Please design the nut that closes the packing chamber of a valve stem, 2,000 a year. Take the top face of the bonnet as zero.

The bonnet has an M24x1.5 thread, 17 mm deep; under the thread its bore is 22.5 mm wide, down to 19.5 mm below zero. The packing's follower, a ring 21.5 mm across, must be held with its top at 19 mm below zero, every time, without anyone judging the torque. A spring under the packing takes up wear. The 13.95 mm stem slides through the nut by 25 mm and must not touch it.

A 270 N spring and the line pressure push the packing up; at the 24 bar test that makes 0.82 kN.

Two bolt heads stand beside the nut, from 30 mm off the axis outward, and reach 7.4 mm above zero. A spanner must turn over them. Moving parts come down to 21 mm above zero. The valve is washed down.

The follower's height has to come from the part and not from the fitter, so the nut has a 27 mm collar that stops on the bonnet. From the collar's underside to the nose is exactly 19 mm.

I turn it from 303 bar, which cuts freely and resists the washing, then mill the hexagon and passivate it. The M24x1.5 thread is 12 mm long above a plain 4 mm nose, with a 3 mm relief under the collar so that it seats fully. At 0.82 kN the thread is lightly loaded.

The collar is 8 mm high, which lifts the hexagon just over the 7.4 mm bolt heads, so a flat spanner can swing. The hexagon is 22 mm across flats and 10 high, and ends 18 mm above the bonnet, clear of the moving parts. The 14.5 mm bore leaves the stem about 0.3 mm all round.

The part in CadQuery (millimetres):

```python
"""Gland nut. z = 0 is the end of its nose, 19 below the bonnet's top face."""

import math

import cadquery as cq

THROAT_D = 14.5
GLAND_THREAD = 24
GLAND_D, GLAND_NOSE, GLAND_SEAT, GLAND_HEX, GLAND_L, GLAND_AF = 27, 4, 19, 27, 37, 22  # screwed home on its collar; the spring takes up wear


def turned(profile):
    """A profile of (radius, z), revolved about z."""
    return cq.Workplane("XZ").polyline(profile).close().revolve(360, (0, 0, 0), (0, 1, 0))


def threaded(d, pitch, tip, shoulder):
    """Profile of a male thread, from its chamfered tip to the relief at its shoulder."""
    way, root, relief = (1 if shoulder > tip else -1), d / 2 - 0.75 * pitch, round(2 * pitch, 1)
    return [(root, tip), (d / 2, tip + way * 0.75 * pitch), (d / 2, shoulder - way * relief), (root, shoulder - way * relief), (root, shoulder)]


GLAND_SCREW = threaded(GLAND_THREAD, 1.5, GLAND_NOSE, GLAND_SEAT)
GLAND_SHANK = [(GLAND_SCREW[0][0] - 0.5, 0), (GLAND_SCREW[0][0], 0.5), *GLAND_SCREW, (GLAND_D / 2, GLAND_SEAT), (GLAND_D / 2, GLAND_HEX - 1)]
GLAND_HEAD = [(GLAND_AF / 2 + 2, GLAND_HEX - 0.5), (GLAND_AF / 2 + 2, GLAND_L - 1.3), (GLAND_AF / 2 - 0.3, GLAND_L)]

around_hex = (
    cq.Workplane("XY", origin=(0, 0, GLAND_HEX))
    .circle(GLAND_THREAD)
    .polygon(6, GLAND_AF / math.cos(math.pi / 6))
    .extrude(GLAND_L)
)

result = turned([(THROAT_D / 2, 0), *GLAND_SHANK, *GLAND_HEAD, (THROAT_D / 2, GLAND_L)]).cut(around_hex)
```
